Job: to spread a gripper finger's force over an oily steel plate and stop the plate turning. Measure from the finger's flat inner face, at the middle between its two screw threads.

- The finger is 28 mm wide. Its M6 threads lie 7 mm to each side of the middle and are 13 mm deep. Its tip is 16.5 mm above them.
- The jaw behind the finger stands 3 mm proud of that face, up to 18 mm below the middle.
- The work's face is 17 mm away.
- A rubber lining, 70 × 28 × 3 mm with 4 mm corner radii, is bonded on and touches the work. It needs support at its edges, and 1 mm must stand free. It has 11 mm holes over the screws.
- Load 320 N, and a turning load of 2.7 N m in the plane of the face.
- No screw may touch the work. 600 a year, in oil and chips.

Resistance to turning comes from width, so the pad is 75 mm wide and overhangs the finger by 23.5 mm each side. Its 33 mm height ends level with the finger's tip and 1.5 mm above the jaw.

It is milled from C45. Steel keeps its rim when the pad is knocked.

A channel 28.2 mm wide and 2 mm deep fits over the finger, so the turning load goes into its walls and not into the screws. From channel floor to rim the pad is 16 mm thick; the lining's free millimetre makes up the 17.

The lining lies in a recess 2 mm deep with 0.2 mm of play round it. The rim holds its edges against being peeled off. Counterbores end 7 mm below the rim, so the 6 mm high M6 heads lie 1 mm under it and 2 mm under the lining's face. An M6 × 20 screw then has 11 mm in the finger.

CAD program (CadQuery, mm):

```python
"""Pad. The rim round the lining lies on z = 0, the back below it."""

import cadquery as cq

CLEARANCE = {3: 3.4, 4: 4.5, 6: 6.6, 8: 9, 10: 11}
COUNTERBORE = {4: 8, 6: 11, 10: 17}
EDGE, FINE_EDGE = 0.5, 0.3  # broken edges and lead-ins
PIVOT_Y = 34
FINGER_W = 28
FINGER_IN = 14
PAD_W, PAD_H = 75, 33
PAD_GAP = 6  # between the linings; lets each jaw go 1.5 degrees past parallel
LINING_W, LINING_H, LINING_T, LINING_R, LINING_OUT, LINING_PLAY = 70, 28, 3, 4, 1, 0.2
LINING_FACE = PIVOT_Y - PAD_GAP / 2
PAD_FACE = LINING_FACE - LINING_OUT
PAD_KEY_W, PAD_KEY_L = FINGER_W + 0.2, 2  # the channel that sits on the finger
PAD_T = PAD_FACE - FINGER_IN + PAD_KEY_L
PAD_M = 6
PAD_SCREW_X = 7
PAD_BORE_L = 7


def lining_recess():
    width, height = LINING_W + 2 * LINING_PLAY, LINING_H + 2 * LINING_PLAY
    radius = LINING_R + LINING_PLAY
    pocket = (
        cq.Workplane("XY")
        .rect(width, height)
        .extrude(LINING_OUT - LINING_T)
        .edges("|Z")
        .fillet(radius)
    )
    lead_in = (
        cq.Workplane("XY")
        .workplane(offset=-FINE_EDGE)
        .rect(width + 2 * FINE_EDGE, height + 2 * FINE_EDGE)
        .extrude(2 * FINE_EDGE)
        .edges("|Z")
        .fillet(radius + FINE_EDGE)
        .faces("<Z")
        .edges()
        .chamfer(FINE_EDGE)
    )
    return pocket.union(lead_in)


channel = (
    cq.Workplane("XZ")
    .polyline(
        [
            (-PAD_KEY_W / 2 - EDGE, -PAD_T),
            (PAD_KEY_W / 2 + EDGE, -PAD_T),
            (PAD_KEY_W / 2, -PAD_T + EDGE),
            (PAD_KEY_W / 2, -PAD_T + PAD_KEY_L),
            (-PAD_KEY_W / 2, -PAD_T + PAD_KEY_L),
            (-PAD_KEY_W / 2, -PAD_T + EDGE),
        ]
    )
    .close()
    .extrude(PAD_H / 2, both=True)
)

pad = (
    cq.Workplane("XY")
    .rect(PAD_W, PAD_H)
    .extrude(-PAD_T)
    .faces("|Z")
    .edges()
    .chamfer(EDGE)
    .cut(lining_recess())
    .cut(channel)
    .pushPoints([(-PAD_SCREW_X, 0), (PAD_SCREW_X, 0)])
    .cboreHole(CLEARANCE[PAD_M], COUNTERBORE[PAD_M], PAD_BORE_L)
)

result = pad
```
